Ten amplifier modules and three DC supplies share one water-cooled base, which removes up to 5.8 kW, returns 206 A and weighs at most 10 kg. In mm from the centreline (x), rear edge (y) and underside (z): modules lie on top at x ±101, y 30 to 270 every 60, screws 60 x 44; supplies hang below at x -52, 52, 156, y 165, screws 64 x 258. A 12 mm copper tube runs front to rear at x -151.5, -95, 0, 56.5, 113, 169.5, z 6.5. Side walls 420 apart hold it at y 30, 110, 190, 270, z 10, with up to 45 kg on it. The return bar bolts to the front edge at x 38, 142, z 10. Circuit boards on spacers, a filter shelf and two thermal switches also screw on. Water must not touch aluminium, and the shop has no brazing furnace. Volume: 600 a year.

Water may not touch aluminium, so the plate has no channels of its own. It holds a copper tube in grooves, bonded with thermal epoxy. A solid copper plate of 420 x 300 x 20 mm would weigh 22.6 kg; in 6061-T6 the same blank weighs 6.8 kg before grooving.

The six grooves are milled from below, straight through from edge to edge, so the tube's bends stay outside. They are 12.1 mm wide with a round bottom, which leaves 0.05 mm of epoxy round the tube. At 12.55 mm deep they sink the tube 0.5 mm below the face, and the supplies lie flat across it.

Above each groove 7.45 mm of metal remains. With 45 kg spread over the 420 mm span, that section sees 441 × 420 / 8 / (300 × 7.45² / 6) = 8 MPa.

Tapped holes from both faces go deeper than the groove tops or bottoms, so all stand beside the grooves, with at least 2.9 mm of wall. Both faces are milled flat for the thermal joints, and the bare metal conducts the return current.

The model, in build123d:

```python
"""Cold plate, drawn at its place in the generator: its rear edge lies at y = 175 and its underside at z = 111."""

from build123d import *

DOWN = (0, 0, -1)
LEFT = (-1, 0, 0)
RIGHT = (1, 0, 0)
REAR = (0, -1, 0)
FRONT = (0, 1, 0)
PRESS_HOLE = {"Clinch nut M3": 4.2, "Clinch nut M4": 5.4, "Clinch nut M5": 6.4, "Standoff": 4.2, "Switch stud": 3, "Stud": 4,
              "Earth stud": 6}
PCB, STANDOFF = 1.6, 10
WIDTH, DEPTH, HEIGHT, T = 424, 575, 220, 2
SIDE, WALL = WIDTH / 2, WIDTH / 2 - T
FRONT_T = 3
FRONT_Y = DEPTH - FRONT_T
LIP_SCREW = 10.5
COVER_SCREW_X, SIDE_SCREW_Z = (-111, 10, 111), (35, 116, 187)
RACK_H = 221.5
EAR_T = 3
HANDLE_X = 194
HANDLE_SPAN = 140
INLET_X = -149
INLET_Z = 64.5
INLET_HOLES = (32, 103)
RF_X = -25
RF_Z = 38
RF_HOLES = 24.7
WATER_IN, WATER_OUT, PORT_HOLES = (113, 29), (169.5, 117.5), 24
EARTH, HOOK, GUARD_X = (85, 54), (-58, 29), 41
ANALOG, SERIAL, ANALOG_POSTS, SERIAL_POSTS = (-127.3, 161), (-179, 139.4), 47.04, 24.99  # IEC 60807-3 D-sub
MATCH_X = -186.5
REMOTE_X = -152.5
BIAS_X = -164
SYNC_X = -132.5
PORT_THREAD = 16
PLATE_Y, PLATE_LENGTH, PLATE_Z, PLATE_T = 325, 300, 111, 20
PLATE_REAR, PLATE_FRONT, PLATE_TOP = PLATE_Y - PLATE_LENGTH / 2, PLATE_Y + PLATE_LENGTH / 2, PLATE_Z + PLATE_T
TUBE_SEAT = 12.1
TUBE_Z = WATER_OUT[1]
RUN_PITCH = WATER_OUT[0] - WATER_IN[0]
RIGHT_RUNS = [WATER_OUT[0] - i * RUN_PITCH for i in range(4)]
LEFT_RUNS = [-95 - i * RUN_PITCH for i in range(2)]  # one on each side of the left bank's transistors
RUNS = RIGHT_RUNS + LEFT_RUNS
MODULE_L = 120
SPREADER_T = 10
MODULE_PITCH = 60
MODULE_HOLES = (60, 44)
GAP = 2
BOARD_HOLES = (108, 44)
FET_X = -12
FET_HOLES = 35.6
MODULE_X, DECK_Z = RUNS[1] + FET_X, PLATE_TOP + SPREADER_T
POST_Y = 21
POST_H = 28
SPLITTER_W = 38
SPLITTER_X = MODULE_X + MODULE_L / 2 + GAP + SPLITTER_W / 2
SPLITTER_HOLES = [(13, y) for y in (-135, -50, 50, 135)]
COMBINER_HOLES = [(x, y) for x in (-31, 31) for y in (-142, -25, 25, 142)]
ROWS = [i * MODULE_PITCH for i in range(-2, 3)]  # the middle row holds the two intermediate stages
STRAP_T = 1
BOX_LEFT = -68
BOX_RIGHT = 86
FILTER_Z = PLATE_Z - STANDOFF - PCB
COUPLER_L = 54
COUPLER_ABOVE = 19
COUPLER_HOLES, COUPLER_FIXING = 42, (42, -15)
LINE_L = 60
SCREEN_Y = 134
CONTROL_Z = 132
INTERFACE_Z = 153.6
INTERLOCK_Z = 129
DRIVER_Z = 157
STACK_HOLES = [(x, y) for x in (-197, -99) for y in (30, 53)]
CONTROL_HOLES = [(x, 126) for x in (-197, -99)]
INTERLOCK_HOLES = [(x, y) for x in (-65, 11) for y in (24, 67)]
DRIVER_HOLES = [(x, y) for x in (89, 179) for y in (23, 83)]
FILTER_HOLES = [(-36, 42), (74, 42), (-36, 118), (74, 152)]
STATUS_HOLES = [(-23, 0), (23, 0)]
SUPPLY_X, SUPPLY_Y, SUPPLY_HOLES = (-52, 52, 156), 340, (64, 258)
PLUS_Y = PLATE_FRONT + 8
PLUS_Z = 59
MINUS_Z = 91
FEED_Z = 195
BAR_T = 3
MAINS_Z, LINE_FILTER_Y, AUX_Y, AUX_Z = 60, 160, 450, 67
MAINS_SHELF_Y = (252, 396)
MAINS_SHELF_Z = 104
MAINS_SHELF_T = 3
CONTACTOR, FUSES = (-138, 308), (-120, 416)
LINE_FILTER_HOLES, CONTACTOR_HOLES, FUSE_HOLES, AUX_HOLES = (124, 52), (92, 34), 74, 55
BREAKER_X, BREAKER_Z, BREAKER_HOLES = -160, 62, (38, 52)
FAN_X, FAN_HOLES, FAN_DEPTH = (-52, 100), 105, 38


def facing(way, points):
    return [Plane(p, z_dir=way).location for p in points]


def on_rear(points, y=0):
    return [Plane.XZ.location * Pos(x, z, -y) for x, z in points]


def grid(at, dx, dy, z=0):
    """The corners of a rectangle about a place, or a pair if one side is 0."""
    return [at * Pos(x, y, z) for x in sorted({-dx / 2, dx / 2}) for y in sorted({-dy / 2, dy / 2})]


def lifted(places, height):
    return [at * Pos(0, 0, height) for at in places]


def behind(screws, grip):
    return [at * Pos(0, 0, -grip) * Rot(180, 0, 0) for at in screws]


def above(points, z):
    return [Pos(x, y, z) for x, y in points]


COVERS = [Location(), Pos(0, 0, HEIGHT) * Rot(0, 180, 0)]
AT_INLET, AT_HOOK, AT_EARTH = on_rear([(INLET_X, INLET_Z), HOOK, EARTH])
AT_RF, *PORTS = on_rear([(RF_X, RF_Z), WATER_IN, WATER_OUT], T)
AT_ANALOG, AT_SERIAL, AT_MATCH, AT_REMOTE, *JACKS = on_rear(
    [ANALOG, SERIAL, (MATCH_X, ANALOG[1]), (REMOTE_X, SERIAL[1]), (BIAS_X, ANALOG[1]), (SYNC_X, SERIAL[1])], 2 * T)
MODULES = [Pos(s * MODULE_X, PLATE_Y + y, DECK_Z) * Rot(0, 0, 180 * ((s > 0) == (y != 0))) for s in (-1, 1) for y in ROWS]
AT_COMBINER = Pos(0, PLATE_Y, DECK_Z)
SPLITTERS = [AT_COMBINER * Rot(0, 0, a) * Pos(SPLITTER_X, 0) for a in (180, 0)]
AT_COUPLER_BOARD = Pos(RF_X, T + COUPLER_L / 2, RF_Z + COUPLER_ABOVE)
SUPPLIES = [Pos(x, SUPPLY_Y, PLATE_Z) * Rot(0, 180, 0) for x in SUPPLY_X]
AT_LINE_FILTER, AT_MAINS_SHELF, AT_AUX, AT_PE = [Plane.YZ.location * Pos(y, z, -WALL) for y, z in (
    (LINE_FILTER_Y, MAINS_Z), (sum(MAINS_SHELF_Y) / 2, MAINS_SHELF_Z - 20), (AUX_Y, AUX_Z), (84, 98))]
AT_CONTACTOR, AT_FUSES = [Plane((*at, MAINS_SHELF_Z), FRONT, DOWN).location for at in (CONTACTOR, FUSES)]  # screws toward the bottom cover
AT_BREAKER, *FANS = on_rear([(BREAKER_X, BREAKER_Z)] + [(x, HEIGHT / 2) for x in FAN_X], FRONT_Y)
BONDS = [Plane.YZ.location * Pos(490, 122, -WALL), *on_rear([(-140, 118)], FRONT_Y)]  # the front panel's earth wire
AT_STATUS = Pos(BREAKER_X, DEPTH - STANDOFF - PCB, 165) * Rot(90, 180, 0)
THERMALS = on_rear([(89, PLATE_Z + PLATE_T / 2)], PLATE_REAR) + behind([Pos(sum(LEFT_RUNS) / 2, 236, PLATE_Z)], 0)  # one at each bank
SHELF_Z, SHELF_FRONT = DRIVER_Z - STANDOFF, 112
SWITCH_HOLES = [(-11.1, 5.15), (11.1, -5.15)]
COVER_PLUNGER = 36  # 2.5 past its switching point, and 2.5 short of its stop
SWITCHES = [Pos(GUARD_X, 18, 2 * T) * Rot(0, 0, 180),  # pressed by the guard that comes with the RF cable
            *on_rear([(120, HEIGHT - T - COVER_PLUNGER)], SHELF_FRONT - T),  # pressed by the top cover
            Plane((-WALL, 330, T + COVER_PLUNGER), REAR, RIGHT).location]  # pressed by the bottom cover
TIES = {  # what each tie mount sticks to, and its place, with the cable along x
    **{f"high {i}": ("Left side-1", Plane.YZ.location * Pos(60 + 140 * i, 182, -WALL)) for i in (1, 2, 3)},
    "low 1": ("Left side-1", Plane.YZ.location * Pos(240, 97, -WALL)),
    "low 2": ("Mains shelf-1", Plane((-194, 350, MAINS_SHELF_Z), FRONT, DOWN).location),
    "line 1": ("Mains shelf-1", Plane((-174, 322, MAINS_SHELF_Z), FRONT, DOWN).location),
    "line 2": ("Auxiliary supply-1", AT_AUX * Pos(-10, 22, 30)),
    "load": ("Auxiliary supply-1", AT_AUX * Pos(-10, -25, 30)),
    "right": ("Right side-1", Plane((WALL, 170, 186), FRONT, LEFT).location),
    "front": ("Front panel-1", *on_rear([(FAN_X[0], 188)], FRONT_Y)),
    "plate": ("Cold plate-1", *on_rear([(-180, PLATE_Z + PLATE_T / 2)], PLATE_REAR)),
    "share": ("Line filter-1", AT_LINE_FILTER * Pos(-3, 20, 65) * Rot(0, 0, 135)),
    "mains": ("Line filter-1", AT_LINE_FILTER * Pos(38, -22, 65)),
    **{f"shelf {i}": ("Filter shelf-1", Pos(x, y, PLATE_Z) * Rot(0, 0, a))
       for i, (x, y, a) in enumerate([(-74, 110, 90), (-5, 100, 0), (-5, 124, 0), (45, 90, 45)], 1)}}
COVER_REAR = [c * Pos(x, 11.5, HEIGHT) for c in COVERS for x in COVER_SCREW_X]
COVER_FRONT = [c * Pos(x, DEPTH - 16, HEIGHT) for c in COVERS for x in COVER_SCREW_X]
SIDE_REAR, SIDE_PLATE, SIDE_COVER, SIDE_FRONT, SIDE_EAR = [
    {s: facing((s, 0, 0), [(s * x, y, z) for y in ys for z in zs]) for s in (-1, 1)} for x, ys, zs in (
        (SIDE, [13], SIDE_SCREW_Z),
        (SIDE, [PLATE_Y + y for y in (-120, -40, 40, 120)], [PLATE_Z + PLATE_T / 2]),
        (SIDE, range(50, 520, 155), [LIP_SCREW, HEIGHT - LIP_SCREW]),
        (SIDE + EAR_T, [DEPTH - 16], [RACK_H / 2 + z for z in (-55, 0, 55)]),
        (SIDE + EAR_T, [DEPTH - 36], [RACK_H / 2 + z for z in (-75, 75)]))]
SIDE_SHELF = facing(RIGHT, [(SIDE, y, SHELF_Z - 10) for y in (50, 90)])
REAR_INTERFACE, REAR_FILTER = on_rear([(-190, 175.5), (-108, 175.5)]), on_rear([(33.5, 99), (110, 99)])
REAR_ROW = on_rear([(x, 137) for x in (-79, 26, 79, 142, 196)])
BLOCK_HOLES = grid(Location(), PORT_HOLES, PORT_HOLES)
COUPLER_FEET = grid(Pos(0, COUPLER_FIXING[1]), COUPLER_FIXING[0], 0)
SHELF_PLATE = facing(DOWN, [(x, PLATE_REAR + 10, PLATE_Z - T) for x in (-79, -16, 16, 89)])
BOX_SCREWS = facing(DOWN, [(x, y, PLATE_Z - 2 * T) for x in (BOX_LEFT - 10, BOX_RIGHT + 10) for y in (50, 125)])
MINUS_PLATE = facing(FRONT, [(x, PLATE_FRONT + BAR_T, PLATE_Z + PLATE_T / 2) for x in (38, 142)])
MINUS_SCREWS = facing(FRONT, [(x, PLATE_FRONT + BAR_T, MINUS_Z) for x in SUPPLY_X])
PLUS_SCREWS = facing(FRONT, [(x, PLUS_Y + BAR_T, PLUS_Z) for x in SUPPLY_X])
FEED_SCREWS = facing(FRONT, [(s * MODULE_X, PLUS_Y + BAR_T, FEED_Z) for s in (-1, 1)])
POST_TOPS = [at * Pos(0, POST_Y, PCB + POST_H + BAR_T) for at in MODULES]
LINE_END = behind([AT_RF], LINE_L + STRAP_T)
SPACERS = [at * Pos(p) for at in SPLITTERS for p in SPLITTER_HOLES] + [AT_COMBINER * Pos(p) for p in COMBINER_HOLES]
SPREADER_SEATS = [s for at in MODULES for s in grid(at, *MODULE_HOLES)]
PLACES = {
    "Cover screw": COVER_REAR + COVER_FRONT + SIDE_COVER[-1] + SIDE_COVER[1],
    "Side screw": SIDE_REAR[-1] + SIDE_REAR[1] + SIDE_SHELF,
    "Plate screw": SIDE_PLATE[-1] + SIDE_PLATE[1],
    "Ear screw": SIDE_FRONT[-1] + SIDE_FRONT[1] + SIDE_EAR[-1] + SIDE_EAR[1],
    "Handle screw": grid(on_rear([(0, HEIGHT / 2)], FRONT_Y)[0], 2 * HANDLE_X, HANDLE_SPAN),
    "Bracket screw": REAR_INTERFACE + REAR_ROW + lifted([AT_RF * at for at in COUPLER_FEET], T),
    "Rear screw": REAR_FILTER + lifted([port * at for port in PORTS for at in BLOCK_HOLES], T),
    "Inlet screw": grid(AT_INLET, *INLET_HOLES, 5),
    "RF socket screw": grid(AT_RF, RF_HOLES, RF_HOLES, 4),
    "Jack post": grid(AT_ANALOG, ANALOG_POSTS, 0, T) + grid(AT_SERIAL, SERIAL_POSTS, 0, T),
    "Transistor screw": [s for at in MODULES for s in grid(at * Pos(FET_X, 0), 0, FET_HOLES, 1.1)],
    "Board screw": [s for at in MODULES for s in grid(at, *BOARD_HOLES, PCB)],
    "Spreader washer": SPREADER_SEATS,
    "Spreader screw": lifted(SPREADER_SEATS, 1),
    "Deck screw": lifted(SPACERS, PCB),
    "RF link": [s for at in MODULES for s in grid(at, MODULE_L + GAP, 0, PCB)],
    "Post washer": POST_TOPS,
    "Post screw": lifted(POST_TOPS, 1),
    "Bus washer": MINUS_SCREWS + PLUS_SCREWS + FEED_SCREWS,
    "Bus screw": lifted(MINUS_SCREWS + PLUS_SCREWS + FEED_SCREWS, 1.5),
    "Return washer": MINUS_PLATE,
    "Return bolt": lifted(MINUS_PLATE, 1.5),
    "Bus nut": behind(FEED_SCREWS, 2 * BAR_T),
    "Supply screw": [s for at in SUPPLIES for s in grid(at, *SUPPLY_HOLES, 4)] + SHELF_PLATE,
    "Box screw": BOX_SCREWS,
    "Screen screw": above([(x, SCREEN_Y - 13) for x in (17, 37)], PLATE_Z + T),
    "Line washer": LINE_END,
    "Line screw": lifted(LINE_END, 1),
    "Stack screw": above(STACK_HOLES, INTERFACE_Z + PCB),
    "Control screw": above(CONTROL_HOLES, CONTROL_Z + PCB),
    "Interlock screw": above(INTERLOCK_HOLES, INTERLOCK_Z + PCB),
    "Driver screw": above(DRIVER_HOLES, DRIVER_Z + PCB),
    "Filter screw": behind(above(FILTER_HOLES, FILTER_Z), 0),
    "Coupler screw": grid(AT_COUPLER_BOARD, COUPLER_HOLES, COUPLER_HOLES, PCB),
    "Status screw": behind([AT_STATUS * Pos(p) for p in STATUS_HOLES], 0),
    "Switch nut": [at * hole for at in SWITCHES for hole in above(SWITCH_HOLES, 10)],
    "Thermal switch screw": [s for at in THERMALS for s in grid(at, 24, 0, 1)],
    "Auxiliary screw": behind(grid(AT_AUX, AUX_HOLES, 0), T),
    "Breaker screw": behind(grid(AT_BREAKER, *BREAKER_HOLES), FRONT_T),
    "Fan screw": [s for at in FANS for s in behind(grid(at, FAN_HOLES, FAN_HOLES), FRONT_T)],
    "Fan nut": [s for at in FANS for s in grid(at, FAN_HOLES, FAN_HOLES, FAN_DEPTH)],
    "Mains nut": grid(AT_LINE_FILTER, *LINE_FILTER_HOLES, 3) + [AT_MAINS_SHELF * Pos(y, 0, MAINS_SHELF_T) for y in (-63, 63)],
    "Shelf nut": grid(AT_CONTACTOR, *CONTACTOR_HOLES, 3) + grid(AT_FUSES, FUSE_HOLES, 0, 3),
    "Tie mount": [at for _, at in TIES.values()],
    "Earth washer": [AT_EARTH, AT_EARTH * Pos(0, 0, 1.6)],
    "Lock washer": [AT_PE, *BONDS],
    "Earth nut": [AT_EARTH * Pos(0, 0, 3.2), *lifted([AT_PE, *BONDS], 2.6)],
}


def standoffs(screw):
    return lifted(PLACES[screw], -PCB - STANDOFF)


PRESSED = [(sheet, kind, at) for sheet, kind, places in (
    ("Rear panel", "Clinch nut M3", behind(COVER_REAR, 2 * T)),
    ("Rear panel", "Clinch nut M4", behind(SIDE_REAR[-1] + SIDE_REAR[1], 2 * T) + behind(PLACES["Inlet screw"], 5 + T)),
    ("Rear panel", "Clinch nut M4", behind(on_rear([(12.5, 13), (GUARD_X, 28.5)]), T)),  # for a guard over the RF plug
    ("Rear panel", "Switch stud", lifted(PLACES["Switch nut"][:2], -10 - T)),
    ("Rear panel", "Earth stud", lifted([AT_EARTH], -T)),
    ("Front panel", "Clinch nut M3", behind(COVER_FRONT, T + FRONT_T)),
    ("Front panel", "Clinch nut M4", behind(SIDE_FRONT[-1] + SIDE_FRONT[1], EAR_T + T + FRONT_T)),
    ("Left side", "Clinch nut M3", behind(SIDE_COVER[-1], 2 * T)),
    ("Left side", "Clinch nut M4", behind(SIDE_EAR[-1], EAR_T + T)),
    ("Left side", "Stud", lifted(PLACES["Mains nut"], -3 - T)),
    ("Left side", "Switch stud", lifted(PLACES["Switch nut"][4:], -10 - T)),
    ("Mains shelf", "Stud", lifted(PLACES["Shelf nut"], -3 - MAINS_SHELF_T)),
    ("Left side", "Earth stud", lifted([AT_PE, BONDS[0]], -T)),
    ("Front panel", "Earth stud", lifted(BONDS[1:], -FRONT_T)),
    ("Right side", "Clinch nut M3", behind(SIDE_COVER[1], 2 * T)),
    ("Right side", "Clinch nut M4", behind(SIDE_EAR[1], EAR_T + T)),
    ("Interface plate", "Clinch nut M5", behind(REAR_INTERFACE, 2 * T)),
    ("Interface plate", "Standoff", above(STACK_HOLES + CONTROL_HOLES, CONTROL_Z - STANDOFF)),
    ("Interlock tray", "Clinch nut M5", behind(REAR_ROW[:2], 2 * T)),
    ("Interlock tray", "Standoff", standoffs("Interlock screw")),
    ("Driver shelf", "Clinch nut M5", behind(REAR_ROW[2:], 2 * T)),
    ("Driver shelf", "Clinch nut M4", behind(SIDE_SHELF, 2 * T)),
    ("Driver shelf", "Switch stud", lifted(PLACES["Switch nut"][2:4], -10 - T)),
    ("Driver shelf", "Standoff", standoffs("Driver screw")),
    ("Filter shelf", "Clinch nut M5", behind(REAR_FILTER, 2 * T)),
    ("Filter shelf", "Clinch nut M4", behind(BOX_SCREWS + PLACES["Screen screw"], 2 * T)),
    ("Filter shelf", "Standoff", standoffs("Filter screw")),
    ("Front panel", "Standoff", standoffs("Status screw"))) for at in places]
PLACES |= {name: [at for _, kind, at in PRESSED if kind == name] for name in PRESS_HOLE}


def block(xs, ys, zs, mode=Mode.ADD):
    with Locations((sum(xs) / 2, sum(ys) / 2, sum(zs) / 2)):
        Box(*[abs(b - a) for a, b in (xs, ys, zs)], mode=mode)


def turned(*profile, mode=Mode.ADD):
    """A closed profile of (diameter, z), revolved about z."""
    with BuildSketch(Plane.XZ) as section:
        Polygon(*[(d / 2, z) for d, z in profile], align=None)
    revolve(section.sketch, Axis.Z, mode=mode)


TAP_DRILL, TAP_RUNOUT = {3: 2.5, 4: 3.3, 5: 4.2, 6: 5, PORT_THREAD: 14.5}, 3


def tapped(places, d, depth):
    """Blind threads, with the tap drill's run-out and point below them."""
    core, end = TAP_DRILL[d], depth + TAP_RUNOUT
    with BuildPart() as tool:
        turned((0, 0), (d, 0), (d, -depth), (core, -depth), (core, -end), (0, -end - 0.3 * core))
    with Locations(*places):
        add(tool.part, mode=Mode.SUBTRACT)


PLATE_TAPS = {  # places, thread, depth
    "top": (lifted(SPREADER_SEATS + SPACERS, -SPREADER_T), 4, 11),
    "under": ([s for at in SUPPLIES for s in grid(at, *SUPPLY_HOLES)] + lifted(SHELF_PLATE, -T), 4, 12),
    "sides": (lifted(PLACES["Plate screw"], -T), 5, 12),
    "front": (lifted(MINUS_PLATE, -BAR_T), 6, 15),
    "switches": (lifted(PLACES["Thermal switch screw"], -1), 3, 8)}

with BuildPart() as plate:
    block((-WALL, WALL), (PLATE_REAR, PLATE_FRONT), (PLATE_Z, PLATE_TOP))
    with BuildSketch(Plane.XZ.offset(-PLATE_FRONT)), Locations(*[(x, PLATE_Z) for x in RUNS]):
        SlotCenterToCenter(2 * (TUBE_Z - PLATE_Z), TUBE_SEAT, rotation=90)
    extrude(amount=PLATE_LENGTH, mode=Mode.SUBTRACT)
    for places, d, depth in PLATE_TAPS.values():
        tapped(places, d, depth)

result = plate.part
```
